In a 20 mm air cylinder, a ring magnet of 19 × 12 × 3 mm travels with the piston so that switches outside can sense it. The carrier holds the magnet against the piston's front face, which is the datum, and passes the piston's push to the rod: up to 314 N at 1.0 MPa. The rod has a 6.02 mm spigot through the piston and an 8 mm shank whose shoulder stands 5.5 mm ahead of the datum. A 14 mm rubber stop ring lies at 8 mm. When the rod is fully out, a 1.5 mm air hole in the bore wall is centred on that same 8 mm plane. We need 2,000 a year.

The magnet is brittle and shouldn't carry the push. An 11.8 mm boss therefore passes through its 12 mm hole and bears on the piston, while a 19.6 mm flange stands 3.2 mm from the piston and leaves the 3 mm magnet 0.2 mm of play.

Aluminium 6061-T6 is non-magnetic, so it doesn't short the field. At the rod's shoulder the push gives 314 N / 16 mm² = 20 MPa, which it takes easily.

The part is 8 mm long to back the stop ring. A socket 2.5 mm deep receives the rod's shank and puts its shoulder at 5.5 mm. Boss and rod hole are turned in one chucking, so they run true.

With the rod out, the flange would cover half of the air hole. A 1.2 mm chamfer on its front edge lets the air in to start the return stroke.

CAD program (CadQuery, mm):

```python
"""Magnet carrier."""

import cadquery as cq

END_PLAY = 0.05  # all round the rod's shank in its socket
LEAD = 0.3  # lead-in chamfers and broken edges
CARRIER_D, CARRIER_L, CARRIER_SOCKET = 19.6, 8, 2.5
CARRIER_CHAMFER = 1.2  # lets the air in before the piston
ROD_D = 8
SPIGOT_D = 6
MAGNET_BORE = 12
MAGNET_T = 3
MAGNET_PLAY = 0.2

carrier = (
    cq.Workplane("XY")
    .circle((MAGNET_BORE - MAGNET_PLAY) / 2)
    .extrude(CARRIER_L)
    .faces("<Z")
    .edges()
    .chamfer(LEAD)
    .faces(">Z")
    .workplane()
    .circle(CARRIER_D / 2)
    .extrude(-(CARRIER_L - MAGNET_T - MAGNET_PLAY))
    .faces(">Z")
    .workplane()
    .cboreHole(SPIGOT_D, ROD_D + 2 * END_PLAY, CARRIER_SOCKET)
)
carrier = carrier.faces(">Z").edges(cq.selectors.RadiusNthSelector(-1)).chamfer(CARRIER_CHAMFER)
carrier = carrier.faces("|Z").faces(">Z[-2]").edges(cq.selectors.RadiusNthSelector(0)).chamfer(LEAD)

result = carrier
```
